- Joins a leg to a skid under a small drone, four per aircraft, 480 a year.
- Leg and skid are both 8 mm aluminium tube with a 1.5 mm wall, and they meet at a right angle.
- The skid runs straight through, and is slid in lengthwise after the tees are on their legs.
- The leg's end stops 5.7 mm from the skid's axis.
- Both tubes are bonded, with 0.2 mm of glue all round.
- At touchdown the leg presses toward the skid with 160 N.
- Wet grass, grit and knocks; the part touches the ground.

Two crossing bores in a small body would need a mould with side cores, which 480 a year hardly repays. Nylon powder printing makes the shape directly, and PA12 is tough against knocks.

Both bores are 8.4 mm, for the glue. The skid's sleeve is 11.4 mm across and 22 mm long, which leaves a 1.5 mm wall. The leg's stem reaches 20 mm from the skid's axis, so 14.3 mm of leg is bonded.

The two bores do not meet. A floor at least 1.5 mm thick stays between them: it stops the leg at the right depth and takes the landing load. 160 N on the tube's 30.6 mm² end is 5 MPa, with the skid close behind the floor, so the glue need not carry this load in shear.

The model, in CadQuery:

```python
"""Skid tee."""

import cadquery as cq

GLUE = 0.4  # on the diameter
ROD_D = 8
TEE_D = 11.4
TEE_L = 22
TEE_H = 20
SKID_Z = TEE_D / 2

tee = (
    cq.Workplane("XZ")
    .circle(TEE_D / 2)
    .extrude(TEE_L / 2, both=True)
    .union(cq.Workplane("XY").circle(TEE_D / 2 - 0.05).extrude(TEE_H))
    .cut(cq.Workplane("XZ").circle((ROD_D + GLUE) / 2).extrude(TEE_L / 2, both=True))
    .cut(
        cq.Workplane("XY")
        .workplane(offset=SKID_Z)
        .circle((ROD_D + GLUE) / 2)
        .extrude(TEE_H)
    )
)

result = tee
```
